When the carriage of a belt axis overruns, it hits two rubber pads, and this piece passes the blow of 2.5 kN into the beam. Measure from the beam's end face, its centre plane and the pulley axis. The beam has an open channel 25 mm wide with its roof 1.3 mm below the axis; in the roof are a 5 mm dowel hole 8 mm from the end and M4 threads at 17 and 27 mm. The belt, 15 mm wide, passes 12 to 15.4 mm below the axis. From 3.5 mm inside the beam onward, a belt clamp may pass with its top 8 mm below the axis. The pads press 0.5 mm outside the end face, 12.4 to 18.8 mm off centre and 15.6 to 24.5 mm down. Two M3 screws from the end block, 16.3 mm off centre and 17 mm down, need threads here. The end block lies against the beam's end face and has a rebate for this piece, 5.5 mm deep: 38 mm wide up to 11.8 mm below the axis, and 24.8 mm wide from there to 0.9 mm above it. We need 600 yearly.

The belt runs through the middle, so the anchor is an arch: two feet for the pads, joined above the belt by a tongue in the beam's channel. The opening is 17 mm wide and ends 11 mm below the axis, which leaves about 1 mm around the belt.

The tongue is 6 mm thick, so the belt clamp passes 0.65 mm beneath it. The M4 heads are sunk 2.4 mm for the same reason. A 5 mm dowel takes the blow: 2,500 N on 19.6 mm² is 127 MPa in shear. It stands on a ledge, so it can't drop onto the belt; a 3 mm vent lets a punch drive it out.

The narrowest part of each leg is 3.7 by 8.5 mm. If the end block gave no support, 1,250 N at 8.6 mm would bend it to about 240 MPa and twist it too. 6061 would yield, so the anchor is milled from 7075-T6.

The part in build123d (millimetres):

```python
"""Stop anchor. Bridges the belt, is dowelled and screwed into the beam's channel and takes the block's lower screws; x points into the beam."""

from build123d import *

CHANNEL_ROOF = -1.3
LOWER_SCREW = (16.3, -17)
LEAD_IN = 0.3
BUFFER_L = 7.5
PAD_T = 8
FOOT_L, FOOT_W, FOOT_TOP, FOOT_BOTTOM, FOOT_BEVEL = 5, 37.6, -14, -24.5, 3.8
FOOT_X = BUFFER_L - PAD_T  # the feet lie sunk in the end block
ANCHOR_BACK = FOOT_X - FOOT_L
LEG_X, ANCHOR_GAP, ARCH_Z = 3, 17, -11
CROWN_W, CROWN_L, CROWN_T = 24.4, 33, 6
ANCHOR_SCREWS, ANCHOR_HEAD_D, ANCHOR_HEAD_DEPTH = (17, 27), 8.2, 2.4
ANCHOR_DOWEL_X = 8
KEY_D = 5
KEY_SEAT, KEY_REAMED, KEY_VENT_D = 5, 4.5, 3  # it stands on a ledge in the anchor, so it can't drop onto the belt
M4_CLEAR = 4.5
BOTH = (-1, 1)


def facing(x, y, z, way):
    """A place whose z axis points the given way."""
    return Plane((x, y, z), z_dir=way).location


def across(x):
    """A plane across the beam, on which a sketch's x and y are the product's y and z."""
    return Plane.YZ.offset(x)


def whole(half):
    """A symmetric outline from its right half."""
    return [*half, *[(-y, z) for y, z in reversed(half)]]


def hole(*steps, point=False):
    """A round hole below z = 0, through (diameter, depth) corners; with a drill's point if it is blind."""
    d, depth = steps[-1]
    tip = depth + (0.3 * d if point else 0)
    corners = [(0, 0, 0), *[(d / 2, 0, -z) for d, z in steps], (0, 0, -tip)]
    return Solid.revolve(Face(Wire.make_polygon(corners)), 360, Axis.Z)


def foot_edge():
    """The bevelled outer edge of an anchor's foot and of its pad (y, z)."""
    return [(FOOT_W / 2 - FOOT_BEVEL, FOOT_BOTTOM), (FOOT_W / 2, FOOT_BOTTOM + FOOT_BEVEL)]


under = CHANNEL_ROOF - CROWN_T
arch, top = [(ANCHOR_GAP / 2, ARCH_Z)], [(CROWN_W / 2, FOOT_TOP), (CROWN_W / 2, CHANNEL_ROOF)]
with BuildPart() as anchor:
    with BuildSketch(across(ANCHOR_BACK)):
        Polygon(*whole([*arch, (ANCHOR_GAP / 2, FOOT_BOTTOM), *foot_edge(), (FOOT_W / 2, FOOT_TOP), *top]), align=None)
        with Locations(*[(s * LOWER_SCREW[0], LOWER_SCREW[1]) for s in BOTH]):
            Circle(3 / 2, mode=Mode.SUBTRACT)
    extrude(amount=FOOT_L)
    with BuildSketch(across(FOOT_X)):
        Polygon(*whole([*arch, (ANCHOR_GAP / 2, FOOT_TOP), *top]), align=None)
    extrude(amount=LEG_X - FOOT_X)
    with BuildSketch(Plane.XY.offset(under)):
        Rectangle(CROWN_L, CROWN_W, align=(Align.MIN, Align.CENTER))
    extrude(amount=CROWN_T)
    with Locations((ANCHOR_DOWEL_X, 0, CHANNEL_ROOF)):
        core = KEY_D - 0.2
        add(hole((KEY_D + 2 * LEAD_IN, 0), (KEY_D, LEAD_IN), (KEY_D, KEY_REAMED), (core, KEY_REAMED + (KEY_D - core) / 2), (core, KEY_SEAT),
                 (KEY_VENT_D, KEY_SEAT), (KEY_VENT_D, CROWN_T)), mode=Mode.SUBTRACT)
    with Locations(*[facing(x, 0, under, (0, 0, -1)) for x in ANCHOR_SCREWS]):
        add(hole((ANCHOR_HEAD_D, 0), (ANCHOR_HEAD_D, ANCHOR_HEAD_DEPTH), (M4_CLEAR, ANCHOR_HEAD_DEPTH), (M4_CLEAR, CROWN_T)), mode=Mode.SUBTRACT)

result = anchor.part
```
